The tilting camera head of a small drone needs its rear closed, 200,000 times a year. With the pivot as datum, y rearward and z up, the front half is 18.4 mm wide and 18.8 high with 2.9 mm corner cuts, ends on a slanting plane from (y 0.8, z −9.4) to (9.7, 9.4), and offers two 2.8 mm bosses for 1.4 mm screws at x ±5.9, z 2, ending at y 5. The head swings from level to 90° down past a bulkhead at y 10.1 that is as high as the pivot, while a fixed flat cable, 6 mm wide, leaves the pivot rearward and 27° upward; when level, the head is stopped by two ribs at x ±7.4, y 10.75, above z 7.3, with about 1.5 N.

This is a small, stiff cover with screw seats, so I mould it in ABS with 1 mm walls.

The swing shapes it. A square lower corner would sweep a radius of about 14 mm and hit the bulkhead at 10.1. The underside is therefore round, at 9.35 mm radius. Above z 7 the rear is flat at y 10.7 and meets the two stop ribs squarely.

The cable stays put while the head turns 90° round it. Seen from the head, it moves from 27° above the axis to 63° below. A window 6.8 mm wide starts at z 6.9 and runs out through the lower edge. It clears the cable at both ends, and lets the cover go on over a cable already in place.

The screw heads sit in 3 mm wells on 0.9 mm floors. Beneath each floor a 2.95 mm socket drops 0.6 mm over the front half's boss, which locates the cover before the screws go in.

The part in OpenSCAD (millimetres):

```openscad
/* Camera back. */

$fn = 96;

WALL = 1;  // of this ABS moulding
DRAFT = 0.6;  // walls and the cable's window
BOSS_DRAFT = 0.9;  // bosses and wells
LEAN = tan(DRAFT);
TAPER = tan(BOSS_DRAFT);
CLEAR_D = 1.6;
WELL_D = 3;
BOSS_D = 2.8;
SEAT_T = 0.9;
HEAD_X = 9.2;
HEAD_Z = 9.4;
HEAD_CHAMFER = 2.9;
HEAD_BACK = 10.7;
HEAD_SCREWS = [for (x = [-5.9, 5.9]) [x, 2]];  // x, z
HEAD_JOINT = 5;  // y of the bosses' ends
FLEX_W = 6;
HEAD_SPLIT = [[0.8, -HEAD_Z], [HEAD_BACK - WALL, HEAD_Z]];  // y, z of the joint between shell and back
WINDOW_Z = 6.9;
ARC_STEPS = 90;

function polar(r, angle) = [r * cos(angle), r * sin(angle)];

// A drafted boss or hole, d across at z1 and wider towards its root at z0, above.
module pin(d, z0, z1) {
    translate([0, 0, z1])
        cylinder(h = z0 - z1, d1 = d, d2 = d + 2 * (z0 - z1) * TAPER);
}

// Flat faces between two outlines whose sides are parallel, the lower one first.
module prismoid(a, b) {
    n = len(a);
    polyhedron(
        points = concat(a, b),
        faces = concat(
            [[for (k = [0 : n - 1]) k]],
            [[for (k = [0 : n - 1]) 2 * n - 1 - k]],
            [for (k = [0 : n - 1]) [k, n + k, n + (k + 1) % n, (k + 1) % n]]
        )
    );
}

function rectangle(x0, x1, y0, y1, z, g) =
    [[x0 - g, y0 - g, z], [x1 + g, y0 - g, z], [x1 + g, y1 + g, z], [x0 - g, y1 + g, z]];

// A drafted rib or pocket, of these sizes at z1 and wider towards its root at z0.
module rib(x0, x1, y0, y1, z0, z1) {
    prismoid(rectangle(x0, x1, y0, y1, z0, (z1 - z0) * LEAN), rectangle(x0, x1, y0, y1, z1, 0));
}

// A side view (y, z), drawn out to a width about x = 0.
module across(points, width) {
    rotate([90, 0, 90])
        linear_extrude(width, center = true)
            polygon(points);
}

// A feature drawn along z at (x, -z), laid along y.
module along_y() {
    rotate([-90, 0, 0]) children();
}

module at_screws() {
    for (s = HEAD_SCREWS)
        along_y() translate([s[0], -s[1], 0]) children();
}

function octagon(y, less) =
    let (x = HEAD_X - less, z = HEAD_Z - less, c = HEAD_CHAMFER - less * 0.59)
    [
        [x, z - c, y], [x - c, z, y], [c - x, z, y], [-x, z - c, y],
        [-x, c - z, y], [c - x, -z, y], [x - c, -z, y], [x, c - z, y]
    ];

module head_body(wall = 0) {
    end = HEAD_BACK + 1;
    along_y() prismoid(octagon(0, wall), octagon(end, wall + end * LEAN));
}

// All behind the joint of shell and back.
module head_rear() {
    a = HEAD_SPLIT[0];
    b = HEAD_SPLIT[1];
    low = 2 * a - b;
    high = 2 * b - a;
    across([low, high, [40, high[1]], [40, low[1]]], 60);
}

// The back is round below, to pass the bulkhead.
module head_back(wall) {
    r = HEAD_Z - 0.05 - wall;
    corner = [HEAD_BACK - wall, 7];
    touch = atan2(corner[1], corner[0]) - acos(r / norm(corner));
    intersection() {
        across(concat(
            [for (i = [0 : ARC_STEPS]) polar(r, -89 + (touch + 89) * i / ARC_STEPS)],
            [corner, [corner[0], 11], [-2, 11], [-2, -r - 0.04]]
        ), 24);
        head_body(wall);
    }
}

module head_wells() {
    at_screws() pin(WELL_D, 12, HEAD_JOINT + SEAT_T);
}

// Open at the joint, so that the back goes on over the flex; the head swings round the flex without touching it.
module flex_window() {
    along_y() rib(-FLEX_W / 2 - 0.4, FLEX_W / 2 + 0.4, -WINDOW_Z, 12, -1, 12);
}

module bosses() {
    intersection() {
        at_screws() pin(WELL_D + 2 * WALL, 12, HEAD_JOINT - 0.6);
        head_back(WALL / 2);
        union() {
            // clear of the shell's walls
            translate([-HEAD_X + WALL + 0.2, 0, -9])
                cube([2 * (HEAD_X - WALL - 0.2), 12, 18]);
            head_rear();
        }
    }
}

module cover() {
    difference() {
        union() {
            difference() {
                intersection() {
                    head_back(0);
                    head_rear();
                }
                head_back(WALL);
            }
            bosses();
        }
        head_wells();
        at_screws() {
            cylinder(h = HEAD_JOINT, d = BOSS_D + 0.15);
            cylinder(h = 12, d = CLEAR_D);
        }
        flex_window();
    }
}

cover();
```
